- Stands behind a robot joint's motor, over its brake, and holds the output encoder's bearing and reader and the drive board. Datum: the motor's rear face, z away from the motor.
- Motor: a 54.96 mm pilot, 1 mm high, and three M2.5 threads on a 62 mm circle at 19°, 161° and 281°.
- To be cleared: a brake 54 mm across and 16 high, encoder rings up to 40 mm across, and the output ring's hub, which turns under the bearing, 21 mm across up to z = 27.4.
- Reader: a 54.9 mm disc from z = 25 to 26.6, two M2.5 screws on 46.5 mm at 0° and 200°.
- Bearing: 15 × 21 × 4 from z = 28; its thin ring takes no press fit.
- Drive board: 70 mm disc at z = 33.6, on three 4 mm posts with M2.5 studs, 62 mm circle, at 30°, 150° and 270°. A 32 × 8 mm pad centred at y = 17 brings its heat. Its motor plug hangs down at y = 31.
- Leads leave sideways. 3,000 a year.

The encoder's bearing must run true to the motor, while heat has to get from the board to the motor's housing. One piece of 6061-T6, turned as a cup, does both: its 55 mm bore fits the motor's pilot, and the bearing's seat is turned on the same axis.

The floor is 3 mm thick with its underside at z = 26.6, right on the reader. The bearing sits in a small boss with a 0.8 mm lip as its stop. The seat is 21.02 mm, a sliding fit for glue.

A closed wall would trap the leads and the plug. Three windows are milled in it, down to a radius of 26.7 mm, which still leaves floor under the whole heat pad. The plug hangs in the window at 90°.

Each of the three legs left is wide enough for a post's thread and a long screw beside it, 6 mm off the post's line. Those screw holes, 30.6 mm long, are drilled from both ends.

The part in CadQuery (millimetres):

```python
"""Carrier large."""

import math
import cadquery as cq

FLOAT = 0.02  # play round the sprung rear bearing, the encoder's bearing and in the encoders' hubs
PITCH = 0.45
TAP_DRILL = 2.05
CLEARANCE = 2.9
HUB_BEARING_W = 4
BOARD_T = 1.6
POST_STUD = 5
SMALL_SCREW = 2.5
POST_ANGLES = (30, 150, 270)
HUB_H = 4
ENCODER_GAP = 2  # from the rings to the reader's board
READER_ANGLES = (0, 200)
CARRIER_PILOT = 1
CARRIER_FLOOR = 3
LEG_SIDES, LEG_SPAN, LEG_RIM, LEG_FILLET = (-1, 1, 1), 6, 3.5, 4.5  # a leg's screw stands to one side of its post

hub_d = 21  # outside of the hub's bearing
brake_d, brake_h = 54, 16
encoder_d = 40
post_pcd = 62
carrier_d = 68

carrier_bore = brake_d + 1
floor_r = carrier_bore / 2 - 0.8
reader_pcd = encoder_d + 6.5
# heights over the motor's rear face
shoulder = brake_h + 0.5
tail_h = shoulder + HUB_H
track = tail_h + 2.5
tube_end = track + HUB_H
hub_bearing = tube_end + 1
reader = track + ENCODER_GAP
deck = reader + BOARD_T + CARRIER_FLOOR
carrier_h = deck + CARRIER_PILOT

screw_angles = [a + side * math.degrees(2 * LEG_SPAN / post_pcd) for a, side in zip(POST_ANGLES, LEG_SIDES)]


def on_circle(pcd, angles):
    """Places on a pitch circle."""
    return [(pcd / 2 * math.cos(math.radians(a)), pcd / 2 * math.sin(math.radians(a))) for a in angles]


def chamfered(points, size):
    """Corners, listed anticlockwise, with a chamfer on each square outside edge."""
    corners, out = [cq.Vector(*p) for p in points], []
    for k, here in enumerate(corners):
        before, after = corners[k - 1] - here, corners[(k + 1) % len(corners)] - here
        if after.normalized().cross(before.normalized()).z > 0.99 and min(before.Length, after.Length) > 2 * size:
            out += [here + before.normalized() * size, here + after.normalized() * size]
        else:
            out.append(here)
    return [(p.x, p.y) for p in out]


def carrier_profile():
    bore, rim, bearing, ceiling = carrier_bore / 2, carrier_d / 2, (hub_d + FLOAT) / 2, deck - CARRIER_FLOOR
    stop, relief, boss, lip = hub_bearing + HUB_BEARING_W, hub_d / 2 + 1, hub_d / 2 + 2, hub_d / 2 - 1
    return chamfered([(bore, -CARRIER_PILOT), (rim, -CARRIER_PILOT), (rim, deck), (boss, deck), (boss, stop + 0.8), (lip, stop + 0.8), (lip, stop),
                      (bearing, stop), (bearing, hub_bearing), (relief, hub_bearing), (relief, ceiling), (bore, ceiling)], 0.3)


def carrier_windows():
    """The angles between which the cup's wall is milled away."""
    rim = math.degrees(2 * LEG_RIM / post_pcd)
    legs = [sorted(pair) for pair in zip(POST_ANGLES, screw_angles)]
    return [(leg[1] + rim, leg[1] + (after[0] - leg[1]) % 360 - rim) for leg, after in zip(legs, legs[1:] + legs[:1])]


def make_carrier():
    """Stands on three legs over the brake. It holds the output encoder's bearing and the reader, and leads the drive's heat to the motor housing."""
    carrier = cq.Workplane("XZ").polyline(carrier_profile()).close().revolve(360, (0, 0), (0, 1))

    for start, end in carrier_windows():
        angles = (start, (start + end) / 2, end)
        inner, outer = on_circle(2 * floor_r, angles), on_circle(2 * carrier_d, angles)
        window = (
            cq.Workplane("XY", origin=(0, 0, -CARRIER_PILOT))
            .moveTo(*inner[0])
            .threePointArc(inner[1], inner[2])
            .lineTo(*outer[2])
            .threePointArc(outer[1], outer[0])
            .close()
            .extrude(carrier_h)
            .edges("|Z")
            .filter(lambda e: math.hypot(e.Center().x, e.Center().y) < carrier_d / 2)
            .fillet(LEG_FILLET)
        )
        carrier = carrier.cut(window)

    # board posts
    r, pilot, depth = SMALL_SCREW / 2, TAP_DRILL / 2, POST_STUD + 1
    end = depth + 3 * PITCH
    tap = (
        cq.Workplane("XZ", origin=(post_pcd / 2, 0, deck))
        .polyline([(0, 0), (r, 0), (r, -depth), (pilot, -depth), (pilot, -end), (0, -end - 0.6 * pilot)])
        .close()
        .revolve(360, (0, 0), (0, 1))
    )
    for angle in POST_ANGLES:
        carrier = carrier.cut(tap.rotate((0, 0, 0), (0, 0, 1), angle))

    # screw holes
    top = cq.Plane(origin=(0, 0, deck))
    screws = cq.Workplane(top).pushPoints(on_circle(post_pcd, screw_angles)).circle(CLEARANCE / 2).extrude(-carrier_h)
    # reader screws
    readers = cq.Workplane(top).pushPoints(on_circle(reader_pcd, READER_ANGLES)).circle(SMALL_SCREW / 2).extrude(-CARRIER_FLOOR)
    return carrier.cut(screws).cut(readers)


result = make_carrier()
```
